- **Job:** hold a robot's cables and air hose beside its waist, shoulder and elbow, so that bending and twisting never reach the plugs.
- **Lines:** measured across the clamp from the middle of its two screws, a 22 mm cable at -2 mm, a 12 mm cable at +19 and an 8 mm hose at -21. Two of the four clamping places carry all three; the other two carry only the 22 and the 8.
- **Seat:** a steel bracket 80 mm wide and 5 mm thick, with two M5 threads 64 mm apart, 12 mm from its end. The lines' centres lie 16 mm above it.
- **Fitting:** the cables arrive made up, with plugs on, and can't be threaded through.
- **Surroundings:** indoors, 0 to 40 °C; the sheaths must not be cut.
- **Number:** four places on a robot, 300 robots: 1,200 places a year.

Plugs on the cables mean a clamp that splits through the lines' centres. I draw one half and use it twice: its two ends are alike, so turned over it still matches its partner. One piece then serves all four places, and where there is no 12 mm cable that groove stays empty.

Each half is 80 x 16 x 20 mm. The 16 sets the lines at their height over the bracket, and the 20 stays within the 24 mm that the threads' place allows. The grooves are 0.4 mm smaller than the lines, so the halves grip the sheaths, and meet before they crush them. That leaves 4.4 mm between grooves and 5.2 mm over the largest.

Acetal is smooth against a sheath and stiff enough for two M5 screws. The outline, grooves included, is milled from 20 mm sheet with a 6 mm cutter, which fits even the 7.6 mm groove. A laser would melt and taper so thick a cut, and burning acetal gives off formaldehyde. Only the two 5.5 mm screw holes, which run across it, are drilled.

Square edges at the grooves' ends could cut the sheaths, just where the cables bend out of the clamp. So the edges at both ends of each groove have a 1 mm radius, which leaves 18 mm of full grip and 2.4 mm between grooves at the end faces. A corner-rounding cutter makes it, on one end and then, with the piece turned over, on the other.

The part in CadQuery (millimetres):

```python
"""Harness clamp."""

import cadquery as cq

CLEARANCE = 5.5  # ISO 273
HARNESS_D = 22
HOSE_D = 8
CLAMP, CLAMP_SQUEEZE = (80, 16, 20), 0.4  # one half: width, height, length
GROOVE_EDGE = 1  # radius at both ends of each groove, where the cables bend out
TRUNK = {"power": (-2, HARNESS_D), "signal": (19, 12), "air": (-21, HOSE_D)}  # place across a clamp, diameter
CLAMP_BOLTS = [(32, 0), (-32, 0)]


def harness_clamp_outline():
    """One half."""
    width, height, _ = CLAMP
    outline = cq.Workplane("XY").moveTo(-width / 2, 0)
    for x, d in sorted(TRUNK.values()):
        r = (d - CLAMP_SQUEEZE) / 2
        outline = outline.lineTo(x - r, 0).threePointArc((x, r), (x + r, 0))
    return outline.lineTo(width / 2, 0).lineTo(width / 2, height).lineTo(-width / 2, height).close()


thickness = CLAMP[2]

plate = harness_clamp_outline().extrude(thickness)
plate = plate.edges("%CIRCLE").fillet(GROOVE_EDGE)  # before the screw holes, so only the grooves' ends are round
plate = (
    plate.faces(">Y")
    .workplane(origin=(0, CLAMP[1], thickness / 2))
    .pushPoints(CLAMP_BOLTS)
    .hole(CLEARANCE)
)

result = plate
```
